A glass lifter hangs from the crane by this eye, so it sees every load. 150 a year.

It is welded to the top of a 55 mm square steel tube with an 8 mm wall, closed by an 8 mm cap that can be slotted for you. Datum: x from the tube's glass-side face toward the operator, y up from the cap's top.

The hook must seat at (−25, 82), nearer the glass than the tube is. It passes through the eye parallel to the glass; its section is 44 mm high and 32 mm wide, and it must rock freely. Long arms turn past at x = −80, so stay clear of that.

Pane and lifter weigh 6.8 kN. The pull runs from the seat down toward the glass, 13° off the tube's direction. Proof loading doubles it. It lives outdoors.

The seat lies 25 mm outside the tube, so the eye is a cranked plate standing in the plane of the pull. One laser cut from 10 mm S355 gives the whole crank without a bend or an extra weld.

The opening is 50 × 62 mm with round ends, 18 mm more than the hook both ways, for rocking. A 20 mm rim surrounds it: 6,800/(2 × 20 × 10) = 17 MPa of plain pull in the sides. The hook bears on the crown, though, and bends it. Taken as a free ring of 35 mm mean radius, the crown sees 0.318 × 6,800 × 35 = 76 N·m over 667 mm³, or 114 MPa, and 140 MPa at its curved inner edge. Proof loading makes that 280 MPa, under the 355 MPa at which S355 yields; the solid plate below the opening only stiffens the ring. The rim's edge ends at x = −70, 10 mm from the arms.

At the cap the plate is 96 mm wide. The pull passes 47 mm from the middle of that section: 320 N·m over 15,300 mm³, plus 7 MPa direct, makes 28 MPa. A 36 mm tab goes down through the cap, and a tapering leg runs 50 mm down the tube's glass side. The crank thus has a long weld to the tube and does not hang on the cap alone.

The model, in CadQuery:

```python
"""Lifting eye. Cranked toward the glass; its leg runs down the tube's glass side.
The origin lies 5 mm from the tube's glass-side face, toward the glass, and 598 mm below the cap's top."""

import math

import cadquery as cq

MAST = 55
MAST_END = 590
MAST_BACK = 5
MAST_U = MAST_BACK + MAST / 2
MAST_CAP_T = 8
EYE_T, EYE_SEAT = 10, 680
EYE_HOLE, EYE_RIM, EYE_TAB, EYE_LEG = (50, 62), 20, (36, 24), 50
EYE_U = -20  # as near to the glass as the arms allow, which turn past it

base, middle, half = MAST_END + MAST_CAP_T, EYE_SEAT - EYE_HOLE[1] / 2, EYE_HOLE[0] / 2 + EYE_RIM


def rim_point(angle):
    a = math.radians(angle)
    return (EYE_U + half * math.cos(a), middle + half * math.sin(a))


ring = (
    cq.Workplane("XY")
    .moveTo(EYE_U, middle)
    .slot2D(EYE_HOLE[1] + 2 * EYE_RIM, 2 * half, 90)
    .extrude(EYE_T)
)
leg = (
    cq.Workplane("XY")
    .polyline([
        (MAST_BACK, base - EYE_LEG),
        (MAST_BACK, base),
        (MAST_BACK + MAST - 3, base),
        (MAST_BACK + MAST - 3, base + 8),
        rim_point(30),
        rim_point(220),
        (MAST_BACK - 8, base - EYE_LEG),
    ])
    .close()
    .extrude(EYE_T)
)
tab = (
    cq.Workplane("XY")
    .moveTo(MAST_U, base - EYE_TAB[1] / 2)
    .rect(*EYE_TAB)
    .extrude(EYE_T)
)
hole = (
    cq.Workplane("XY")
    .moveTo(EYE_U, middle)
    .slot2D(EYE_HOLE[1], EYE_HOLE[0], 90)
    .extrude(EYE_T)
)

result = ring.union(leg).union(tab).cut(hole)
```
